Covers the place where a lead enters a servo motor, and holds the lead. Datum: flat seat on the motor, below the middle of the hood's front; x runs rearward.

- Lead: 6.5 mm thick, leaves forward, axis 7.1 mm above the seat. A hexagonal ferrule, 8 mm across flats and 3.5 mm long, is crimped on it. Pull, push and twist must stop at the ferrule.
- A loose forked plate, 10.2 mm wide and 1.2 mm thick, goes in behind the ferrule from below.
- A rubber grommet seals the lead: neck 8.8 mm, block 10 mm square, 4.6 mm long overall.
- Gasket underneath, 2 mm thick when pressed.
- Two M3 pan-head screws at x 12, y ±9.2 mm, through metal sleeves 4.5 mm across and 4 mm long.
- Wires go down a window 6 mm long and 9.6 mm wide, centred at x 14.8.
- On one seat a joint between two pieces of the motor's body crosses at x 22.4; water there must not reach the window.
- Room: 30 x 30 mm, 16 mm high. Up to 105 °C.
- 40,000 a year.

The hood is a 25.6 mm square shell with 1.5 mm walls, 13.4 mm high above the seat. I mould it in flame-retardant PA6-GF30, open at the bottom, so everything inside draws one way. Only the lead's mouth needs a slide.

A cage hangs from the roof. A 1.2 mm rib with a way for the jacket stops the ferrule against pull, and two walls 8.3 mm apart stop its flats from turning. Grooves behind them take the forked plate, which stops push. The towers round the screw pockets have walls of only 1.1 mm: at 1.3 mm they would bulge into these grooves, and foul the plate's rear edges by up to 0.09 mm on each side. At 1.1 mm they stay out of the grooves, and the plate is 0.06 mm free on each side near its top, where the draft makes the grooves narrowest.

The 8.5 mm mouth would leave a strip of only 0.85 mm above the rim, so a slit 2.8 mm wide opens it downward for the gasket to fill.

Each screw sits in a side pocket whose floor is 4 mm above the seat, level with the sleeve. The screw then tightens on metal, and the gasket's squeeze is fixed.

A rib across the hood at x 20 presses the gasket between the window and the joint at 22.4.

The part in CadQuery (millimetres):

```python
"""Cable hood."""

import math
import cadquery as cq

HOOD_L, HOOD_W, HOOD_H, HOOD_TOP_W, HOOD_SKIRT, HOOD_WALL = 25.6, 25.6, 13.4, 19.4, 4.4, 1.5
HOOD_BACK_H, HOOD_SLOPE_L, HOOD_EDGE = 7.6, 6.6, 0.6
HOOD_SCREW_X, HOOD_SCREW_Y, POCKET_W, POCKET_FLOOR = 12, 9.2, 6.2, 4
CABLE_D, CABLE_H, MOUTH_D, SLIT_W = 6.5, 7.1, 8.5, 2.8
GASKET_T = 2
SLEEVE_D = 4.5
HOOD_RIB_X = 20
HOOD_RIB_T = 1.2
RIB_DRAFT = 0.6
CAGE_X = 4.4
CAGE_PLAY = 0.1
FERRULE_AF = 8
FERRULE_L = 3.5
STOP_W = 10.2
FERRULE_X = CAGE_X + HOOD_RIB_T + CAGE_PLAY
STOP_X = FERRULE_X + FERRULE_L + CAGE_PLAY

HOOD_SCREWS = [(HOOD_SCREW_X, side * HOOD_SCREW_Y) for side in (-1, 1)]


def hood_form(wall):
    """The hood's outside, or with a wall the room in it: leaning shoulders and a rounded back."""
    z0, top, half = GASKET_T, HOOD_H - wall, HOOD_W / 2 - wall
    corners = [(HOOD_L - wall - 0.3, HOOD_BACK_H - 0.4 * wall, 3 - wall), (HOOD_L - HOOD_SLOPE_L - 0.4 * wall, top - 0.5, 6 - wall), (wall + 0.3, top, 0.8)]
    side = [(wall, z0), (HOOD_L - wall, z0)] + [(x, z) for x, z, _ in corners]
    across = [(half, z0), (half - 0.1, HOOD_SKIRT), (HOOD_TOP_W / 2 - 1.03 * wall, HOOD_H + 0.1)]
    form = cq.Workplane("XZ", origin=(0, HOOD_W, 0)).polyline(side).close().extrude(2 * HOOD_W)
    for x, z, radius in corners:
        form = form.edges(cq.selectors.NearestToPointSelector((x, 0, z))).fillet(radius)
    form = form.intersect(
        cq.Workplane("YZ").polyline(across + [(-y, z) for y, z in across[::-1]]).close().extrude(HOOD_L)
    )
    if not wall:
        form = (
            form.edges()
            .filter(lambda e: e.Center().z > z0 + 0.1 and abs(e.Center().y) > 5 and abs(e.Center().x - HOOD_L / 2) > 0.5)
            .fillet(HOOD_EDGE)
        )
    return form


def hood_pockets(wall):
    """The two screw pockets, or with a wall the towers round them."""
    floor = POCKET_FLOOR - 2 * wall
    low, high = POCKET_W - 0.2 + 2 * wall, POCKET_W + 0.2 + 2 * wall
    return (
        cq.Workplane("XY", origin=(HOOD_SCREW_X, HOOD_SCREW_Y + 4, floor))
        .slot2D(8 + low, low, 90)
        .workplane(offset=HOOD_H + 1 - floor)
        .slot2D(8 + high, high, 90)
        .loft(ruled=True)
        .mirror("XZ", union=True)
    )


def hood_mouth():
    """The cable's hole and the slit under it."""
    return (
        cq.Workplane("YZ", origin=(HOOD_WALL + 0.8, 0, 0))
        .moveTo(0, CABLE_H)
        .circle(MOUTH_D / 2)
        .extrude(-3)
        .moveTo(0, (GASKET_T + CABLE_H) / 2)
        .rect(SLIT_W, CABLE_H - GASKET_T)
        .extrude(-3)
    )


def lead_cage():
    """Open below: the rib behind the grommet, a wall at each flat of the ferrule, and the grooves for the stop."""
    def both_sides(half):
        return [(x, -y) for x, y in half] + half[::-1]

    flat, groove, stop_end = FERRULE_AF / 2 + 1.5 * CAGE_PLAY, STOP_W / 2 + 1.5 * CAGE_PLAY, STOP_X + HOOD_RIB_T
    wall, end, way = flat + HOOD_RIB_T, stop_end + CAGE_PLAY + HOOD_RIB_T, CABLE_D / 2 + CAGE_PLAY
    outside = both_sides([(CAGE_X, wall), (STOP_X - 2, wall), (STOP_X - 0.6, wall + 2.2), (end, wall + 2.2)])
    inside = both_sides([(FERRULE_X - CAGE_PLAY, flat), (STOP_X - 1.2 * CAGE_PLAY, flat), (STOP_X - 1.2 * CAGE_PLAY, groove), (stop_end + 1.2 * CAGE_PLAY, groove),
                         (stop_end + 1.2 * CAGE_PLAY, flat), (end + 1, flat)])
    # The outside widens upwards with sharp corners
    cage = (
        cq.Workplane("XY", origin=(0, 0, GASKET_T + HOOD_H))
        .polyline(outside)
        .close()
        .offset2D(HOOD_H * math.tan(math.radians(RIB_DRAFT)), "intersection")
        .workplane(offset=-HOOD_H)
        .polyline(outside)
        .close()
        .loft(ruled=True)
    )
    ferrule = cq.Workplane("XY", origin=(0, 0, GASKET_T)).polyline(inside).close().extrude(HOOD_H, taper=RIB_DRAFT)
    cable = (
        cq.Workplane("YZ", origin=(CAGE_X - 1, 0, 0))
        .polyline([(-way - 0.08, GASKET_T), (way + 0.08, GASKET_T), (way, CABLE_H), (-way, CABLE_H)])
        .close()
        .extrude(HOOD_RIB_T + 2)
        .moveTo(0, CABLE_H)
        .circle(way)
        .extrude(HOOD_RIB_T + 2)
    )
    return cage.cut(ferrule).cut(cable)


# The towers' walls are thin enough to stay out of the grooves for the stop
room = hood_form(HOOD_WALL).cut(hood_pockets(1.1)).cut(lead_cage())
# A rib presses the gasket between the window and the joint that crosses one of the seats at x 22.4
rib = [(HOOD_RIB_X + side * (HOOD_RIB_T / 2 + lean), z) for side, lean, z in ((-1, 0, GASKET_T), (1, 0, GASKET_T), (1, 0.11, HOOD_H), (-1, 0.11, HOOD_H))]
room = room.cut(cq.Workplane("XZ", origin=(0, HOOD_W, 0)).polyline(rib).close().extrude(2 * HOOD_W))

hood = hood_form(0).cut(room).cut(hood_pockets(0)).cut(hood_mouth())
for x, y in HOOD_SCREWS:
    hood = hood.cut(cq.Workplane(obj=cq.Solid.makeCone(SLEEVE_D / 2 + 0.1, SLEEVE_D / 2 + 0.05, POCKET_FLOOR, cq.Vector(x, y, 0))))

result = hood
```
